Design the propeller guard for one side of a four-rotor drone; the same part, turned by 180°, must serve the other side. Datum: z = 0 on the bottom plate, origin at the craft's centre.

- Propellers of 76.2 mm turn about (53, ±45.8). Leave 3 mm or more round the tips.
- Three posts, 4.2 mm in diameter, stand at (14.6, ±81.4) and (25.6, 0), between plates 25 mm apart. The guard is held by these alone.
- The plates' edges are arcs of 44.1 mm radius about the propeller axes, but their tips have straight edges at x = 17.6 and reach y = ±85.6.
- Soft walls stand at y = ±66.7 to ±77.4. Each end face has a groove centred on x = 12.1: 1.8 mm wide and 1.0 deep at z = 25, 1.2 wide and 0.7 deep at z = 0. Fill these 0.1 mm tight a side.
- Foam strips at least 4.5 mm high stick round the outside.
- The 0.5 kg craft bumps walls at walking pace.
- Stay inside x = 110 and y = ±110. 4,000 a year.

Polycarbonate takes knocks well, and 4,000 a year pays for an injection mould. Rings, rail and ribs thin downward by 0.65° a side, so the part draws along z.

Two rings of 42.2 mm radius and 1.6 mm wall run into a straight-sided outer rail, 3.4 mm thick. The rail's inner flats stand 42.1 mm from the axis, leaving 4 mm at the blade tips, and the outer ones give the foam a flat seat. A 1.5 mm bevel runs along the rail's top edge, above the foam, and a chevron rib ties the rings together.

Three 25 mm sleeves fill the height between the plates. Each bore is cored from both ends and narrows to 4.5 mm at mid-height, which leaves 0.3 mm of play on the post. Four tongues, 2 mm thick at the top, taper with the draft and wedge into the soft walls' grooves. The part is symmetrical front to rear, so it fits either side. Bump strength is still to be tested.

CAD program (CadQuery, mm):

```python
"""Guard."""

from math import atan2, cos, degrees, radians, sin, sqrt, tan
import cadquery as cq

MOTOR_X, MOTOR_Y = 53, 45.8
MOTOR = cq.Vector(MOTOR_X, MOTOR_Y)
END_POST_X, END_POST_Y, MID_POST_X = 14.6, 81.4, 25.6
POSTS = [(-END_POST_X, -END_POST_Y), (END_POST_X, -END_POST_Y), (-MID_POST_X, 0), (MID_POST_X, 0), (-END_POST_X, END_POST_Y), (END_POST_X, END_POST_Y)]
GUARD_POSTS = [(x, y) for x, y in POSTS if x > 0]
POST_L = 25
LEAD_IN = 0.3  # at both mouths of each sleeve's bore
POST_D = 4.2
DRAFT = 0.65
CROWN_Z, RIM_Z, RIM_LOW_Z, RING_LOW_Z = 26.3, 21.7, 15, 19.3
CROWN_X, RIM_X = 29.5, 66  # the top falls from the crown to the rim between these
RING_R, RING_T = 42.2, 1.6  # round a 76.2 mm propeller
INLET_R = 0.8  # the lip at the mouth of each duct
RAIL_R, RAIL_T, RAIL_BEVEL, RAIL_CORNER = 42.1, 3.4, 1.5, 4
SIDE_RAIL, SLANT_RAIL, END_RAIL = -11.4, 45, 99.4  # where each straight length faces, seen from the motor
RAIL_END_X, TOE_H = 18, 1  # each end of the rail hangs down beside the bottom plate's tip
RAIL_SWEEP = ((20, -TOE_H), (37, 10), 62)  # underside: x and z at its foot and halfway, x where it is level
WEB_X, WEB_SWEEP = 27.6, ((30.5, 0), (42, 9.3), 62)
GUSSET, GUSSET_Z, EDGE_LEAN = 5, 13.8, 0.3  # where the ring's wall drops to a leg or a web
LEG_Y = (58.7, 64)
LEG = [(10.9, 60.6), (12.6, 60.6), (14, 63.8), (14, 65.1), (13.2, 66.4), (10.9, 66.4)]
RIB, RIB_T = [(68.5, 0), (70.5, 10)], 1.4  # one leg of the chevron
CUSP_R = 0.4
SLEEVE_D, SLEEVE_BORE = 7.5, POST_D + 0.3  # slides over the post
MID_WALL_T, MID_WALL = 2, [(26, 0), (28.9, 10)]
END_WEB_T, END_WEB_END = 2.2, (20.2, 85)
TONGUE_X, TONGUE_T, TONGUE_L = 12.1, 2, 1  # they fill the grooves in the soft walls
CHEEK_Y = (66.7, 77.4)  # end faces of a soft wall
SPAN = 2 * MOTOR_Y + 2 * RAIL_T + 10
ROUND = None  # stands for the facing of a wall that runs round the centre


def polar(length, angle):
    return cq.Vector(length * cos(radians(angle)), length * sin(radians(angle)))


def crossing(facing_a, out_a, facing_b, out_b):
    """The point shared by two straight walls, each "out" from the centre."""
    a, b = polar(1, facing_a), polar(1, facing_b)
    turn = a.x * b.y - a.y * b.x
    return cq.Vector((out_a * b.y - out_b * a.y) / turn, (out_b * a.x - out_a * b.x) / turn)


def wall(start, end, bend=0):
    """The straight wall between two points, with the material on its left: facing, out, bend at its end."""
    way = end - start
    facing = degrees(atan2(way.y, way.x)) - 90
    return facing, start.dot(polar(1, facing)), bend


def polygon(points):
    """The walls between corners that are listed anticlockwise."""
    points = [cq.Vector(p) for p in points]
    return [wall(a, b) for a, b in zip(points, points[1:] + points[:1])]


def bar(start, end, width):
    """The walls of a straight strip from one point to another."""
    start, end = cq.Vector(start), cq.Vector(end)
    way = (end - start).normalized()
    side = cq.Vector(-way.y, way.x) * (width / 2)
    return polygon([start + side, start - side, end - side, end + side])


def section(walls, thin, at):
    """The edges of the outline inside these walls once each has moved in by "thin".

    A bend is the radius between a wall and the next: positive on an outer corner, negative on an inner one.
    """
    turns = []
    for (facing, out, bend), (next_facing, next_out, _) in zip(walls, walls[1:] + walls[:1]):
        if bend == 0:
            turns.append([crossing(facing, out - thin, next_facing, next_out - thin)])
            continue
        if facing is ROUND:
            along = sqrt((out - bend) ** 2 - (next_out - bend) ** 2)
            middle = polar(next_out - bend, next_facing) + polar(along, next_facing + 90)
        elif next_facing is ROUND:
            along = sqrt((next_out - bend) ** 2 - (out - bend) ** 2)
            middle = polar(out - bend, facing) - polar(along, facing + 90)
        else:
            middle = crossing(facing, out - bend, next_facing, next_out - bend)
        first, last = [middle.normalized() if f is ROUND else polar(1, f) for f in (facing, next_facing)]
        turns.append([middle + way * (bend - thin) for way in (first, (first + last).normalized(), last)])

    edges = []
    start = turns[-1][-1]
    for (facing, out, _), turn in zip(walls, turns):
        if facing is ROUND:
            a, b = [degrees(atan2(p.y, p.x)) for p in (start, turn[0])]
            halfway = polar(out - thin, a + ((b - a) % 360) / 2)
            edges.append(cq.Edge.makeThreePointArc(at + start, at + halfway, at + turn[0]))
        else:
            edges.append(cq.Edge.makeLine(at + start, at + turn[0]))
        if len(turn) == 3:
            edges.append(cq.Edge.makeThreePointArc(*[at + p for p in turn]))
        start = turn[-1]
    return edges


def drafted(walls, top, low=0, centre=cq.Vector(0, 0, 0), slope=DRAFT):
    """A body from z = top down to low that has the plan as its top and thins by the slope on all sides."""
    thin = (top - low) * tan(radians(slope))
    foot = section(walls, thin, centre + cq.Vector(0, 0, low))
    head = section(walls, 0, centre + cq.Vector(0, 0, top))
    outlines = [cq.Wire.assembleEdges(foot), cq.Wire.assembleEdges(head)]
    ends = [cq.Face.makeFromWires(outline) for outline in outlines]
    bends = [f for f in cq.Solid.makeLoft(outlines, True).Faces() if f.geomType() == "CONE"]
    flats = [
        cq.Face.makeFromWires(cq.Wire.makePolygon([a.startPoint(), a.endPoint(), b.endPoint(), b.startPoint()], close=True))
        for a, b in zip(foot, head)
        if a.geomType() == "LINE"
    ]
    return cq.Workplane(obj=cq.Solid.makeSolid(cq.Shell.makeShell(ends + bends + flats)))


def drafted_disc(radius, centre, top, low=0, slope=DRAFT):
    thin = (top - low) * tan(radians(slope))
    return cq.Workplane(obj=cq.Solid.makeCone(radius - thin, radius, top - low, centre + cq.Vector(0, 0, low), cq.Vector(0, 0, 1)))


def guard_walls():
    """Half of the rail, a ring and a leg of the rib, seen from the motor at the crown; the duct is still filled."""
    out = RAIL_R + RAIL_T
    bevel_start = crossing(END_RAIL, out, 180, MOTOR_X - RAIL_END_X - RAIL_BEVEL)
    nib = crossing(END_RAIL, out - RAIL_BEVEL, 180, MOTOR_X - RAIL_END_X)
    rib_left = [cq.Vector(x - RIB_T / 2, y) - MOTOR for x, y in RIB[::-1]]
    rib_right = [cq.Vector(x + RIB_T / 2, y) - MOTOR for x, y in RIB]
    past_middle = (270, MOTOR_Y + 1, 0)
    return [
        (SIDE_RAIL, out, RAIL_CORNER),
        (SLANT_RAIL, out, RAIL_CORNER),
        (END_RAIL, out, 0),
        wall(bevel_start, nib),
        (180, MOTOR_X - RAIL_END_X, 0),
        (END_RAIL - 180, -RAIL_R, -CUSP_R),
        (ROUND, RING_R + RING_T, -CUSP_R),
        wall(*rib_left),
        past_middle,
        wall(*rib_right, -CUSP_R),
        (ROUND, RING_R + RING_T, -CUSP_R),
        (SIDE_RAIL + 180, -RAIL_R, 0),
        past_middle,
    ]


def duct():
    """The room inside a ring and the rail."""
    sector = [(0, 0)] + [polar(2 * RING_R, a).toTuple()[:2] for a in (SIDE_RAIL, SLANT_RAIL, END_RAIL)]
    beside_rail = (
        cq.Workplane("XY", origin=(MOTOR_X, MOTOR_Y, -TOE_H))
        .polyline(sector)
        .close()
        .extrude(CROWN_Z + TOE_H)
    )
    within_rail = [
        (SIDE_RAIL, RAIL_R, CUSP_R),
        (SLANT_RAIL, RAIL_R, CUSP_R),
        (END_RAIL, RAIL_R, 0),
        (180, 2 * RING_R, 0),
        (270, 2 * RING_R, 0),
    ]
    return (
        drafted_disc(RING_R, MOTOR, CROWN_Z, -TOE_H, -DRAFT)
        .union(beside_rail)
        .intersect(drafted(within_rail, CROWN_Z, -TOE_H, MOTOR, -DRAFT))
    )


def above_guard():
    """The room over the guard's top."""
    far, high = 3 * MOTOR_X, 2 * CROWN_Z
    return (
        cq.Workplane("XZ")
        .moveTo(CROWN_X, CROWN_Z)
        .lineTo(-MOTOR_X, CROWN_Z)
        .lineTo(-MOTOR_X, high)
        .lineTo(far, high)
        .lineTo(far, RIM_Z)
        .lineTo(RIM_X, RIM_Z)
        .tangentArcPoint((CROWN_X, CROWN_Z), relative=False)
        .close()
        .extrude(SPAN, both=True)
    )


def under_sweep(sweep, y, *inboard):
    """Side view, at y, of the room under a wall that rises from the bottom plate to the rim."""
    foot, halfway, level = sweep
    far, floor = 2 * MOTOR_X, foot[1] - 1
    view = (
        cq.Workplane("XZ", origin=(0, y, 0))
        .moveTo(*foot)
        .threePointArc(halfway, (level, RIM_LOW_Z))
        .lineTo(far, RIM_LOW_Z)
        .lineTo(far, floor)
    )
    for point in inboard or [(foot[0], floor)]:
        view = view.lineTo(*point)
    return view.close()


def under_guard():
    """The room under one half."""
    lean = tan(radians(DRAFT))
    rail_side = cq.Plane(
        MOTOR + polar(RAIL_R + CROWN_Z * lean, END_RAIL),
        normal=polar(1, END_RAIL) + cq.Vector(0, 0, lean),
    )
    ring_room = (
        cq.Workplane("YZ")
        .polyline([(MOTOR_Y, -1), (MOTOR_Y, RING_LOW_Z), (LEG_Y[0] - GUSSET, RING_LOW_Z), (LEG_Y[0], GUSSET_Z), (LEG_Y[0] + EDGE_LEAN, -1)])
        .close()
        .polyline([(LEG_Y[1] - EDGE_LEAN, -1), (LEG_Y[1], RING_LOW_Z), (SPAN, RING_LOW_Z), (SPAN, -1)])
        .close()
        .extrude(MOTOR_X - 5)
        .cut(cq.Workplane(rail_side).rect(4 * SPAN, 4 * SPAN).extrude(2 * SPAN))
    )
    inboard = [(0, -1), (0, RING_LOW_Z), (WEB_X - GUSSET, RING_LOW_Z), (WEB_X, GUSSET_Z), (WEB_X + EDGE_LEAN, 0)]
    floor = cq.Workplane("XY").box(4 * MOTOR_X, END_POST_Y, 2 * TOE_H, centered=(True, False, False)).translate((0, 0, -2 * TOE_H))
    return (
        under_sweep(RAIL_SWEEP, MOTOR_Y)
        .extrude(-SPAN)
        .union(under_sweep(WEB_SWEEP, 0, *inboard).extrude(-MOTOR_Y))
        .union(ring_room)
        .union(floor)
    )


def middle_sleeve():
    """The middle sleeve with its wall."""
    return (
        drafted(bar(*MID_WALL, MID_WALL_T), POST_L)
        .cut(drafted_disc(RING_R + RING_T / 2, MOTOR, POST_L, slope=-DRAFT))
        .mirror("XZ", union=True)
        .union(drafted_disc(SLEEVE_D / 2, cq.Vector(MID_POST_X, 0), POST_L))
    )


def end_sleeve():
    """An end sleeve with its web and tongue."""
    post = cq.Vector(END_POST_X, END_POST_Y)
    web = cq.Vector(END_WEB_END) - post
    along = degrees(atan2(web.y, web.x))
    walls = [
        (along, web.Length, 0),
        (along + 90, END_WEB_T / 2, -CUSP_R),
        (ROUND, SLEEVE_D / 2, -CUSP_R),
        (180, END_POST_X - TONGUE_X + TONGUE_T / 2, 0),
        (270, END_POST_Y - CHEEK_Y[1] + TONGUE_L, 0),
        (0, TONGUE_X + TONGUE_T / 2 - END_POST_X, -CUSP_R),
        (ROUND, SLEEVE_D / 2, -CUSP_R),
        (along - 90, END_WEB_T / 2, 0),
    ]
    return drafted(walls, POST_L, centre=post)


def leg():
    """A leg with its tongue."""
    tongue = bar((TONGUE_X, LEG_Y[1]), (TONGUE_X, CHEEK_Y[0] + TONGUE_L), TONGUE_T)
    return drafted(polygon(LEG), POST_L).union(drafted(tongue, POST_L))


def sleeve_bore():
    """The room in a sleeve, cored from both ends and narrowest at the waist."""
    lean = tan(radians(DRAFT))
    mouth = SLEEVE_BORE / 2 + lean * POST_L / 2
    depth = LEAD_IN / (1 - lean)
    neck = mouth - depth * lean
    return (
        cq.Workplane("XZ")
        .polyline([
            (0, 0),
            (mouth + LEAD_IN, 0),
            (neck, depth),
            (SLEEVE_BORE / 2, POST_L / 2),
            (neck, POST_L - depth),
            (mouth + LEAD_IN, POST_L),
            (0, POST_L),
        ])
        .close()
        .revolve(360, (0, 0, 0), (0, 1, 0))
    )


def on_inlet(edge):
    """Is this a piece of the top edge round a duct?"""
    for p in (edge.positionAt(0), edge.positionAt(0.5), edge.positionAt(1)):
        way = cq.Vector(p.x, abs(p.y)) - MOTOR
        on_rail = SIDE_RAIL < degrees(atan2(way.y, way.x)) < END_RAIL
        out = max(way.dot(polar(1, a)) for a in (SIDE_RAIL, SLANT_RAIL, END_RAIL)) if on_rail else way.Length
        if p.z < RIM_Z - 0.01 or out > RING_R + RING_T / 4:
            return False
    return True


def on_rail_brow(edge):
    """Is this a piece of the rail's outer top edge?"""
    for p in (edge.positionAt(0), edge.positionAt(0.5), edge.positionAt(1)):
        out = max((cq.Vector(p.x, abs(p.y)) - MOTOR).dot(polar(1, a)) for a in (SIDE_RAIL, SLANT_RAIL, END_RAIL))
        if p.z < RIM_Z - 0.01 or out < RAIL_R + RAIL_T - 0.5:
            return False
    return True


def make_guard():
    """The guard at +x; turned end for end it is the one at -x."""
    other_half = cq.Workplane("XY").box(4 * MOTOR_X, SPAN, 4 * CROWN_Z, centered=(True, False, True)).translate((0, -SPAN, 0))
    guard = (
        drafted(guard_walls(), CROWN_Z, -TOE_H, MOTOR)
        .cut(duct())
        .cut(other_half)
        .cut(above_guard())
        .cut(under_guard())
        .mirror("XZ", union=True)
    )
    guard = guard.edges().filter(on_rail_brow).chamfer(RAIL_BEVEL)
    guard = guard.edges().filter(on_inlet).fillet(INLET_R)
    guard = guard.union(middle_sleeve())
    for part in (end_sleeve(), leg()):
        guard = guard.union(part).union(part.mirror("XZ"))
    for x, y in GUARD_POSTS:
        guard = guard.cut(sleeve_bore().translate((x, y, 0)))
    return guard


result = make_guard()
```
